Pulling a knob frees the height of a table's column; letting go must lock it again. This is the pin behind that knob. Yearly need: 1,000.

Datum: the seat of the pin's collar in its housing. Inward is toward the column.

- Inward: a 6 mm bore up to 5.2 mm, then open space, then the sliding tube's wall from 8.05 to 9.55 mm, with 7.5 mm holes.
- Outward: a 14.5 mm bore. A sleeve begins at 10.5 mm and stops the collar after 8 mm of travel. Its 12 mm pocket holds an 11.4 mm coil spring that presses on the collar. Beyond the pocket it has an 8 mm bore that ends at 30 mm.
- Knob: M6 thread, 9 mm deep, with its ball's centre 10 mm from its seat.

The tube's wall loads the pin crosswise with 300 N. The knob may be pulled with 150 N or knocked sideways with 100 N. Indoor use, wiped with detergent.

Travel fixes the nose. At 14 mm long it stands 4.4 mm past the tube's wall when locked, and 2 mm short of it when pulled.

The nose is 5.75 mm across and is loaded 3.6 mm from the end of its bore: 300 x 3.6 / 18.7 = 58 MPa. The M6 end is worse. A knock bends its 4.6 mm thread relief with 100 x 10 / 9.56 = 105 MPa. C45 steel carries both with room to spare.

The collar is 13.5 mm across, so it catches the sleeve's end round the 12 mm pocket, and 2.5 mm thick, which leaves the 8 mm of travel. The 7.75 mm stem runs in the sleeve. Its shoulder stands at 30.5 mm, so the knob tightens on the pin and stays 0.5 mm clear of the sleeve.

The pin is turned in one piece and zinc-plated; the 0.25 mm of clearance in both bores leaves room for the plating. A 1 mm chamfer leads the nose into its hole.

CAD program (CadQuery, mm):

```python
"""Lock pin. z = 0 is the collar's seat; the nose points to -z."""

import cadquery as cq

BOSS_L = 28
BOSS_FLOOR = 4
PIN_BORE = 8
NOSE_BORE = 6
PIN_PLAY = 0.25
NOSE_L, NOSE_LEAD, COLLAR_D, COLLAR_T = 14, 1, 13.5, 2.5  # pulled, the nose is 2 clear of the inner column
PIN_THREAD_L = 8
PIN_RELIEF_D = 4.6
PIN_RELIEF_W = 1.5
PIN_CHAMFER = 0.7
BARREL_HEAD = 6
KNOB_GAP = 0.5
KNOB_THREAD = 6
PIN_D, NOSE_D = PIN_BORE - PIN_PLAY, NOSE_BORE - PIN_PLAY
PIN_SHOULDER = BOSS_L + BARREL_HEAD + KNOB_GAP - BOSS_FLOOR

pin = (
    cq.Workplane("XY")
    .circle(NOSE_D / 2)
    .extrude(-NOSE_L)
    .faces("<Z")
    .edges()
    .chamfer(NOSE_LEAD)
    .faces(">Z")
    .workplane()
    .circle(COLLAR_D / 2)
    .extrude(COLLAR_T)
    .faces(">Z")
    .workplane()
    .circle(PIN_D / 2)
    .extrude(PIN_SHOULDER - COLLAR_T)
    .faces(">Z")
    .workplane()
    .circle(PIN_RELIEF_D / 2)
    .extrude(PIN_RELIEF_W)
    .faces(">Z")
    .workplane()
    .circle(KNOB_THREAD / 2)
    .extrude(PIN_THREAD_L - PIN_RELIEF_W)
    .faces(">Z")
    .edges()
    .chamfer(PIN_CHAMFER)
)

result = pin
```
